Inside a toy that blows mist, water has to climb from a small tank to the back of a vibrating mesh disc. Design the piece that carries it. Take the middle of the disc's back face as datum, x forward and z up, in mm.

The tank's floor is at z -10.1 and measures about 30 × 9. In front of it a wall from x -2.1 to -0.9 has a slot, 4.2 wide and 5.2 high, centred on the disc. Two ribs inside the tank leave the same 4.2 of width. The filler neck opens in the floor, 8 to one side of the disc's axis, 7 across and 5.4 deep; above and inside its hollow plug it holds about 0.12 ml. A light coil spring of 4 diameter pushes forward along the disc's axis and needs a flat face at about x -6.8. The mesh is 8 across.

The piece must touch the disc gently at all times, stay wet down to the last drops, and be cheap to replace in the design if the flow proves wrong. 200,000 a year in plain water.

The water has to rise about 10 mm and then turn forward through the slot, so the shape is an L. Felt draws water by itself and is soft enough to rest on a vibrating mesh. A steel-rule die cuts the L flat from 4 mm sheet, with no forming, and the die costs little to change.

Both limbs are 4 mm wide, so the section is 4 × 4 mm all the way. That leaves 0.1 mm each side between the ribs and in the slot. The upright limb ends 0.3 mm above the floor, so it does not jam there. What stays below it is about 30 × 9 × 0.3, or 0.08 ml, and the 0.12 ml in the filler neck, which the felt does not reach: 0.2 ml in all, about four drops.

The forward limb reaches 6.8 mm from the back face to the disc. The back face is flat behind the disc's axis, where the spring pushes, so the felt follows the disc as it settles. How much mist this section feeds must be tested.

The part in CadQuery (millimetres):

```python
"""Wick, lying flat as it is cut.

x runs forward from its back face, 6.8 behind the disc. y is the brief's z, with 0 on the disc's axis.
The felt's thickness runs along z, from 0 to 4.
"""

import cadquery as cq

NOZZLE_Z = 20.3
TANK_X1 = 183.8
TANK_Z0 = 9
TANK_WALL = 1.2
DISC_T = 0.6
RING_T = 3
RING_SQUEEZE = 0.55
WICK_X = 177.9
WICK_T = 4
DISC_X = TANK_X1 - RING_SQUEEZE / 2 + (RING_T - DISC_T) / 2
WICK = [(0, WICK_T / 2), (0, TANK_Z0 + TANK_WALL + 0.3 - NOZZLE_Z), (WICK_T, TANK_Z0 + TANK_WALL + 0.3 - NOZZLE_Z), (WICK_T, -WICK_T / 2),
        (DISC_X - WICK_X, -WICK_T / 2), (DISC_X - WICK_X, WICK_T / 2)]

result = cq.Workplane("XY").polyline(WICK).close().extrude(WICK_T)
```
